The folding toe plate of a hand truck hangs from two pivot ears, and the heel carries the plate's bending out to them. The plate is 4 mm weldable steel. Its heel line is the datum, and it continues 23 mm behind that line under the heel. The steel ears' inner faces are 309 mm apart. With 80 kg standing 170 mm in front of the heel line, 133 N m has to reach the ears, half to each. The pivot axis runs 20.7 mm behind the line and 27.2 mm above the plate. Its 12 mm pins reach 2.5 mm past the ears' inner faces, and their 14 mm bores are reamed from outside after welding. Nothing may stand in front of the line, where the crates go. Build rate is 1,000 a year.

The load arrives as bending all along the plate and leaves at the two ends, so the heel works in torsion, 67 N m each way. That calls for a closed section.

A 40 × 20 × 1.5 mm rectangular tube sees 67,000 / (2 × 18.5 × 38.5 × 1.5) = 31 MPa of shear between its notched ends. An open channel of the same size and wall would see over 1,000 MPa and fail. S355 welds directly to plate and ears, and the tube is sawn to 309 mm. Its 20 mm depth leaves 3 mm of plate behind it for a weld.

The pivot axis passes just behind the tube's back, so pins and reamer would foul it. A notch 16 mm wide and 12 mm long is milled into the back wall at each end, centred at 27.2 mm. The notches also vent the tube during welding and coating.

CAD program (build123d, mm):

```python
"""Heel."""

from build123d import *

SIDES = (-1, 1)  # left, right
UPRIGHT_D = 38
FRONT_Y = -UPRIGHT_D / 2
TOE_PIVOT = (0, 50)
TOE_Y = FRONT_Y - 0.5
TOE_Z = 22
TOE_DROOP = 2.4
TOE = Pos(0, TOE_Y, TOE_Z) * Rot(TOE_DROOP, 0, 0)
EAR_X = 154.5
HEEL_D, HEEL_H, HEEL_WALL, HEEL_R = 20, 40, 1.5, 3
HEEL_NOTCH = (12, 16)  # long and wide, round each pivot
HEEL_NOTCH_Z = (TOE.inverse() * Pos(0, *TOE_PIVOT)).position.Z

long, wide = HEEL_NOTCH
with BuildPart() as heel:
    with BuildSketch(Plane.YZ):
        with Locations((HEEL_D / 2, HEEL_H / 2)):
            RectangleRounded(HEEL_D, HEEL_H, HEEL_R)
        offset(amount=-HEEL_WALL, mode=Mode.SUBTRACT)
    extrude(amount=EAR_X, both=True)
    with BuildSketch(Plane.XZ.offset(-HEEL_D)):
        with Locations(*[(s * EAR_X, HEEL_NOTCH_Z) for s in SIDES]):
            SlotOverall(2 * long, wide)
    extrude(amount=HEEL_R, mode=Mode.SUBTRACT)

result = heel.part
```
